Lower rim of an instrument's hinged hood, round the front and both sides. One per machine, 200 a year.

- Datum: middle of the hinge line, hood shut; y rearward, z up, in mm.
- Hangs from the underside of an ABS ledge at z -131. The ledge's inner edge lies at x ±423 and y -548, has corners of 23 mm radius, and ends at y -66.
- The deck is at z -155.9. A push-on rubber trim for 3 mm walls, 3 mm thick below the edge, seals on it. The trim ends at y -96, ahead of the rear tower, whose front is at y -83: its inner lip is 3 mm thick and doesn't fit beside the tower.
- The rear tower's sides stand at x ±421. A nylon glide on each side, with a 2.8 mm pin at y -77, z -146, runs between.
- Behind the ledge the rim should go on up into the hood, to cover the gap. Hinge plates limit it there: their lower edge rises from (-70, -128) to (19, -52).
- People lift the hood by it, with up to 60 N. It is wiped with disinfectant.

The rim is a long, low U, so I cut it flat from ABS sheet and bend it hot over a form. That needs no mould, and ABS cements well to an ABS ledge.

The trim sets the sheet at 3 mm. The outside is 852 mm wide and its front lies at y -551, which puts the inner face flush with the ledge's inner edge and leaves 2 mm to the tower for the glides. The two front corners have a 23 mm inside radius.

Along the ledge the band is 21.9 mm high: from the ledge down to 3 mm above the deck. The trim fills the rest as far back as y -96; behind that the 3 mm stay open. Behind the ledge each end rises as an ear to about z -96 and runs back to about y -23. The ear's upper edge follows the hinge plate's slope, just below it. A 3 mm hole on each side takes the glide's pin.

The model, in CadQuery:

```python
"""Hood skirt. Its ears pass behind the ledge's ends and under the hinge plates."""

import math
import cadquery as cq

SKIN = 1.52
STEEL = 1.9
FOOT_H, SPACER_H, POST_H = 5, 55, 115
DATUM_T, FRAME_T = 7.94, 4.76
FLOOR = FOOT_H + STEEL
DATUM_UNDER = FLOOR + SPACER_H
DATUM = DATUM_UNDER + DATUM_T
FRAME_UNDER = DATUM + POST_H
FRAME = FRAME_UNDER + FRAME_T
DECK = FRAME + SKIN
PIVOT_Z = 347
HOOD_TOP = 36
HOOD_EDGE = -128
ROUTER_TILT = 40  # the rear edge of the hood's top is cut square to this slope
HOOD_TAIL = [(40 - (HOOD_TOP + 1) * math.tan(math.radians(ROUTER_TILT)), HOOD_TOP + 1), (40, 0), (14, -66), (-66, HOOD_EDGE - 1)]  # the side walls' rear edge: y, z
SKIRT_T = 3
SKIRT_HALF = 426
SKIRT_NOSE = 551
SKIRT_R = 26
HOOD_RIM = DECK - PIVOT_Z
EAR_FOOT, EAR_TIP, EAR_GLIDE = -66, [(-22, -106), (-30, -95)], (-77, -146)  # the skirt runs on behind the trim, up into the shell: y, z
TRIM_BASE = 3

foot, top, back, behind = HOOD_RIM + TRIM_BASE, HOOD_EDGE - SKIRT_T, EAR_TIP[0][0], HOOD_TAIL[-1][0] + 0.5
inner_r = SKIRT_R - SKIRT_T

# bent sheet, open at the back
skirt = (
    cq.Workplane("XY", origin=(0, 0, foot))
    .moveTo(-SKIRT_HALF, back + 1)
    .lineTo(-SKIRT_HALF, -SKIRT_NOSE + SKIRT_R)
    .tangentArcPoint((SKIRT_R, -SKIRT_R))
    .lineTo(SKIRT_HALF - SKIRT_R, -SKIRT_NOSE)
    .tangentArcPoint((SKIRT_R, SKIRT_R))
    .lineTo(SKIRT_HALF, back + 1)
    .lineTo(SKIRT_HALF - SKIRT_T, back + 1)
    .lineTo(SKIRT_HALF - SKIRT_T, -SKIRT_NOSE + SKIRT_R)
    .tangentArcPoint((-inner_r, -inner_r))
    .lineTo(-SKIRT_HALF + SKIRT_R, -SKIRT_NOSE + SKIRT_T)
    .tangentArcPoint((-inner_r, inner_r))
    .lineTo(-SKIRT_HALF + SKIRT_T, back + 1)
    .close()
    .extrude(EAR_TIP[1][1] + 1 - foot)
)

# side view, with the ears' corners rounded
side = (
    cq.Workplane("YZ")
    .polyline([(-600, foot), (EAR_FOOT, foot), *EAR_TIP, (behind, top + 5.5), (behind, top), (-600, top)])
    .close()
    .extrude(500, both=True)
)
for (y, z), radius in [((EAR_FOOT, foot), 8), (EAR_TIP[0], 3), (EAR_TIP[1], 3)]:
    side = side.edges(cq.selectors.NearestToPointSelector((0, y, z))).fillet(radius)

glide_holes = cq.Workplane("YZ").moveTo(*EAR_GLIDE).circle(3 / 2).extrude(500, both=True)

result = skirt.intersect(side).cut(glide_holes)
```
